The part carries 500 A rms, heat and up to 9 kN from a washer to a heat sink, and houses a spring contact. Heights are from the capsule's bottom face.

- Washer: top at 9.4 mm, 29 mm across, 5 mm window.
- Sink: flat, at 21 mm, on a 30 mm face; centring pin 3.5 mm in diameter, 1.3 mm long.
- Lid: 0.6 mm copper sheet, 30.2 mm hole, underside at 19.9 mm, brazed gas-tight.
- Contact: a plastic cup, 6.8 mm across, pushes up at 17.4 mm with 3.1 N. The part is lowered over it blind.
- Wire: in a 1.4 mm sleeve, running radially from the cup at 13.2 mm.
- Locating ring: 29.2 mm bore up to 10.8 mm. In line with the wire it has a key 3.8 mm wide with a round nose, reaching in to 12.6 mm from the axis, between 10.2 and 14.8 mm.

Annual quantity 20,000.

Current and heat call for oxygen-free copper, and an almost wholly round shape for turning from bar. Only the wire slot and keyway are milled. The faces are lapped and the part nickel plated after brazing.

The body is 29 mm, matching the washer and leaving 0.1 mm a side in the locating ring. A collar of 34 mm, 1.5 mm thick, gives the lid a braze land 1.9 mm wide, about three sheet thicknesses. Above it the 30 mm face stands 0.5 mm over the lid, so the flat sink touches nothing else.

The pocket is 7 mm across and 8 mm deep, with a 0.5 mm lead-in that finds the cup. The pin hole, 3.6 by 2.1 mm, leaves 1.5 mm of copper above the pocket.

A 2 mm slot clears the sleeve and a 4 mm round keyway clears the key; both run up to 15 mm. The inner face keeps 561 mm², so the current density is 500 / 561 = 0.9 A/mm².

CAD program (build123d, mm):

```python
"""Cathode pole."""

from build123d import *

HEIGHT = 21
CATHODE_D = 30
PROUD = 0.5  # the sink's face over the lid
EDGE = 0.3
RIM_T = 0.6
ANODE_H = 6
BACKING_T = 1.8
WAFER_T = 0.5
CONTACT_D = 29
SILVER_T = 0.2
BUFFER_T = 0.9
WAFER_Z = ANODE_H + BACKING_T
SILVER_Z = WAFER_Z + WAFER_T
BUFFER_Z = SILVER_Z + SILVER_T
CATHODE_Z = BUFFER_Z + BUFFER_T
PIN_HOLE_D = 3.6  # clears the 3.5 centring pin of a disc clamp
PIN_HOLE_DEPTH = 2.1
SEAT_D, SEAT_T = 34, 1.5  # the lid's braze seat
SEAT_Z = HEIGHT - PROUD - RIM_T
POCKET_D, ROOF_Z, LEAD_IN = 7, 17.4, 0.5
SLOT_W, KEYWAY_D, SLOT_Z = 2, 4, 15
GATE_SIDE = (Align.MAX, Align.CENTER)

with BuildPart() as part:
    with BuildSketch(Plane.XZ):
        Polygon((0, ROOF_Z), (POCKET_D / 2, ROOF_Z), (POCKET_D / 2, CATHODE_Z), (CONTACT_D / 2, CATHODE_Z), (CONTACT_D / 2, SEAT_Z - SEAT_T),
                (SEAT_D / 2, SEAT_Z - SEAT_T), (SEAT_D / 2, SEAT_Z), (CATHODE_D / 2, SEAT_Z), (CATHODE_D / 2, HEIGHT), (PIN_HOLE_D / 2, HEIGHT),
                (PIN_HOLE_D / 2, HEIGHT - PIN_HOLE_DEPTH), (0, HEIGHT - PIN_HOLE_DEPTH), align=None)
    revolve(axis=Axis.Z)
    inner, *_, outer = (rings.sort_by(SortBy.RADIUS) for rings in part.edges().filter_by(GeomType.CIRCLE).group_by(Axis.Z))
    chamfer(inner[0], LEAD_IN)
    chamfer([inner[-1], outer[-1]], EDGE)
    with BuildSketch(Plane.XY.offset(CATHODE_Z)):  # slot for the wire, and keyway for the locating ring's key
        Rectangle(CONTACT_D / 2, SLOT_W, align=GATE_SIDE)
        with Locations((-CONTACT_D / 2, 0)):
            Circle(KEYWAY_D / 2)
    extrude(amount=SLOT_Z - CATHODE_Z, mode=Mode.SUBTRACT)

result = part.part
```
